This part closes the top of an indoor floor-standing transformer case and shelters its air outlets from drips. It comes off whenever the unit is lifted. About 1,000 a year, and cheap.

Heights are from the side walls' top edges:
- The side walls measure 578 mm over their outer faces and 514 mm front to back.
- Each has two M6 threads, 22 mm down and 180 mm either side of the middle.
- Front and rear outlet slots lie in recessed faces 233.5 mm from the middle plane. They start 40.5 mm down and must stay uncovered.
- Below the recesses, the front and rear faces stand 258.5 mm from the middle plane. Drips should fall clear of them.
- Corners should be closed without welding.

The job is a shallow lid that overhangs at front and rear but fits closely at the sides, where it is screwed. I cut it from 1.5 mm DC01 sheet by laser and fold four lips to one radius, so it needs no tool of its own.

Inside it is 580 mm wide, 1 mm clear of each wall. It is 530 mm deep outside, so the front and rear lips hang 30 mm ahead of the slots and 5 mm clear of the faces below, and drips miss both.

The lips are 42 mm deep. Their edges end 1.5 mm above the slots and still leave 17 mm below the screw centres. Four 6.6 mm holes take the M6 screws. Below the bends, the front and rear lips run the full width and the side lips stop 0.3 mm short of them, which closes the corners without a weld.

CAD program (build123d, mm):

```python
"""Cover. Its top face is at z = 0, 3 above the side walls' top edges; HEIGHT and the z of COVER_SCREWS are from the floor."""

from build123d import *

RIGHT = (1, 0, 0)
STANDING = (Align.CENTER, Align.CENTER, Align.MIN)
M6_CLEAR = 6.6
SHEET = 1.5
WIDTH = 578
HEIGHT = 955
COVER_DEPTH, COVER_LIP, COVER_PLAY, CORNER_GAP = 530, 42, 1, 0.3
COVER_SCREWS = [(-180, 930), (180, 930)]  # y, z; they draw the lips and the walls' free top edges together
COVER_X = WIDTH / 2 + COVER_PLAY + SHEET


def seat(point, way):
    """A place on a face, its z pointing away from the work."""
    return Plane(origin=point, z_dir=way).location


def bent(middle_line, thickness, radius=None):
    """The section of a bent sheet."""
    with BuildSketch(mode=Mode.PRIVATE) as section:
        with BuildLine():
            FilletPolyline(*middle_line, radius=(radius or thickness) + thickness / 2)
        trace(line_width=thickness)
    return section.sketch


x, y, z = COVER_X - SHEET / 2, (COVER_DEPTH - SHEET) / 2, -SHEET / 2
bend = 2 * SHEET
with BuildPart() as cover:
    with BuildSketch(Plane.XZ):
        add(bent([(-x, -COVER_LIP), (-x, z), (x, z), (x, -COVER_LIP)], SHEET))
    extrude(amount=COVER_DEPTH / 2 - bend, both=True)
    with BuildSketch(Plane.YZ):
        add(bent([(-y, -COVER_LIP), (-y, z), (y, z), (y, -COVER_LIP)], SHEET))
    extrude(amount=COVER_X - bend, both=True)
    with Locations((0, 0, -COVER_LIP)):  # the lips run on past their bends and close the corners
        with GridLocations(0, 2 * y, 1, 2):
            Box(2 * COVER_X, SHEET, COVER_LIP - bend, align=STANDING)
        with GridLocations(2 * x, 0, 2, 1):
            Box(SHEET, COVER_DEPTH - 2 * (SHEET + CORNER_GAP), COVER_LIP - bend, align=STANDING)
    with Locations([seat((0, at, height - HEIGHT), RIGHT) for at, height in COVER_SCREWS]):
        Hole(M6_CLEAR / 2)

result = cover.part
```
